The yoke of a drone's camera gimbal reaches round the camera from the roll motor behind it to a tilt joint on each side. Datum: where roll and tilt axes cross; x along the tilt axis, y rearward along the roll axis.
- The turning camera sweeps a radius of 61.1 mm about the tilt axis.
- Tilt housings: flat seats at x = ±59, facing outward, each with a window 22.2 mm high and 10.1 mm deep toward the rear, which starts level with the seat and has corners of 1.5 mm radius. M2.5 screws at y = 12.5 and 19, 7 mm above and below the axis.
- Roll motor: face at y = 76, with a pilot 16 mm across and 4 mm long, and M2.5 screws at x = -12, 6 mm above and below, and x = 12, 5 mm above and below.
- Five thin cores and a 1.8 mm video lead run from the roll axis to one tilt joint, protected.
- Landing: 20 N at each tilt joint. Mass counts.
- 200 a year.

The yoke is a U-shaped bar, 22 x 10 mm, which fills the housings' windows. The upper and lower edges of both seat faces are chamfered 1.5 mm, from the bar's ends to y = 24, so that it beds on the seats: with the 1 mm chamfer of its other edges, the windows' rounded corners would catch it by 0.05 mm. It is milled from 6061-T6 in one piece, so both tilt seats and the roll face are cut in true relation.

The rear bar's inner face lies at y = 62, 0.9 mm clear of the camera's sweep. One millimetre nearer and the camera would strike it. The rear corners are cut across and rounded, which shortens the bar.

The leads lie in a duct 5 mm wide and 19 mm deep, open below, with a rebate for a cover. The duct also takes out weight. The worst load is twist in the rear bar: 20 N at 67 mm gives about 15 MPa in the open section, which is low for this alloy.

Near the tilt axes the bar is solid, for two rows of screws with sunk heads; a channel 7.5 mm deep between them leads the cores to the duct. A pad at the rear brings the face out to y = 76 and takes the roll motor's pilot and threads, with a 9 mm hole for the leads.

CAD program (build123d, mm):

```python
"""Yoke."""

from build123d import *

CLEAR = {2: 2.4, 2.5: 2.9, 3: 3.4, 4: 4.5}
WAY_D = 9
PILOT_D = 16
PILOT_L = 4
CUP_HOLES = [(-12, -6), (-12, 6), (12, -5), (12, 5)]  # unevenly spaced, so that the roll motor fits one way only
CAN_WEB = (12, 16)
BAR_W = 22
BAR_T = 10
BAR_EDGE = 1
SEAT_EDGE, SEAT_EDGE_TO = 1.5, 24  # a larger chamfer, which clears the rounded corners of the housings' windows
BAR_BEND = 12
DUCT_W, DUCT_DEPTH, DUCT_LID, DUCT_FROM = 5, 19, (7, 1), 25
TAB_FROM, TAB_SEAT, TAB_SPOT, TAB_HOLES = 9, 6.5, 5, [(x, y) for x in (12.5, 19) for y in (-7, 7)]
CHANNEL_TO = 24.5
CHANNEL_W = 7
CHANNEL_R = 2.2
CHANNEL_FLOOR = 2.5
YOKE_Y, YOKE_BEVEL, YOKE_PAD, ROLL_Y = 67, 19, 32, 76
CAM = (86, 88)
DOWN = (Align.CENTER, Align.CENTER, Align.MAX)
CUT = Mode.SUBTRACT


def drilled(d, depth):
    """A hole down from each of the current locations."""
    Cylinder(d / 2, depth, align=DOWN, mode=CUT)


def corners_near(sketch, test):
    return sketch.vertices().filter_by(lambda v: test(v.X, v.Y))


BAR_MID = CAN_WEB[1] + BAR_T / 2
YOKE_X = CAM[0] / 2 + BAR_MID
YOKE_LINE = [(YOKE_X, TAB_FROM), (YOKE_X, YOKE_Y - YOKE_BEVEL), (YOKE_X - YOKE_BEVEL, YOKE_Y), (YOKE_BEVEL - YOKE_X, YOKE_Y), (-YOKE_X, YOKE_Y - YOKE_BEVEL),
             (-YOKE_X, TAB_FROM)]
YOKE_ENDS = [Plane((side * (YOKE_X - BAR_T / 2), 0, 0), x_dir=(0, 1, 0), z_dir=(side, 0, 0)) for side in (1, -1)]


def band(line, width, short=0):
    """A strip along a middle line with round bends. If it stops so much short of each end, its ends are round."""
    first, last = [Vector(a) + (Vector(b) - Vector(a)).normalized() * short for a, b in (line[:2], line[:-3:-1])]
    with BuildSketch() as strip:
        with BuildLine():
            FilletPolyline(first, *line[1:-1], last, radius=BAR_BEND)
        trace(line_width=width)
        if short:
            with Locations(first, last):
                Circle(width / 2)
    return strip.sketch


def hollow_bar(line, ends):
    """A gimbal arm: a bar with a cable duct that opens toward -z, and a solid tab at each end."""
    with BuildPart() as bar:
        extrude(band(line, BAR_T), BAR_W / 2, both=True)
        chamfer(bar.edges().group_by(Axis.Z)[0] + bar.edges().group_by(Axis.Z)[-1], BAR_EDGE)
        for width, depth in ((DUCT_W, DUCT_DEPTH), DUCT_LID):
            extrude(band(line, width, DUCT_FROM - TAB_FROM).moved(Pos(0, 0, -BAR_W / 2)), depth, dir=(0, 0, 1), mode=CUT)
        for end in ends:
            with Locations(end):
                with GridLocations(0, BAR_W, 1, 2):
                    Box(2 * SEAT_EDGE_TO, SEAT_EDGE * 2 ** 0.5, SEAT_EDGE * 2 ** 0.5, rotation=(45, 0, 0), mode=CUT)
            with BuildSketch(end.offset(CHANNEL_FLOOR)):
                RectangleRounded(CHANNEL_TO, CHANNEL_W, CHANNEL_R, align=(Align.MIN, Align.CENTER))
            extrude(amount=BAR_T - CHANNEL_FLOOR, mode=CUT)
            with Locations(end.offset(BAR_T)):
                with Locations(*TAB_HOLES):
                    CounterBoreHole(CLEAR[2.5] / 2, TAB_SPOT / 2, BAR_T - TAB_SEAT, BAR_T)
    return bar.part


with BuildPart() as yoke:
    add(hollow_bar(YOKE_LINE, YOKE_ENDS))
    with BuildSketch() as pad:
        with Locations((0, YOKE_Y + BAR_T / 2)):
            Rectangle(YOKE_PAD, ROLL_Y - YOKE_Y - BAR_T / 2, align=(Align.CENTER, Align.MIN))
            Rectangle(YOKE_PAD + 8, BAR_EDGE, align=(Align.CENTER, Align.MAX))
        fillet(corners_near(pad, lambda x, y: abs(x) < YOKE_PAD / 2 + 1 and y < ROLL_Y - 1), 2.7)
    extrude(amount=BAR_W / 2 - BAR_EDGE, both=True)
    with Locations(Plane((0, ROLL_Y, 0), x_dir=(1, 0, 0), z_dir=(0, 1, 0))):
        drilled(PILOT_D, PILOT_L + 0.5)
        drilled(WAY_D, ROLL_Y - YOKE_Y)
        with Locations(*CUP_HOLES):
            drilled(2.5, ROLL_Y - YOKE_Y)

result = yoke.part
```
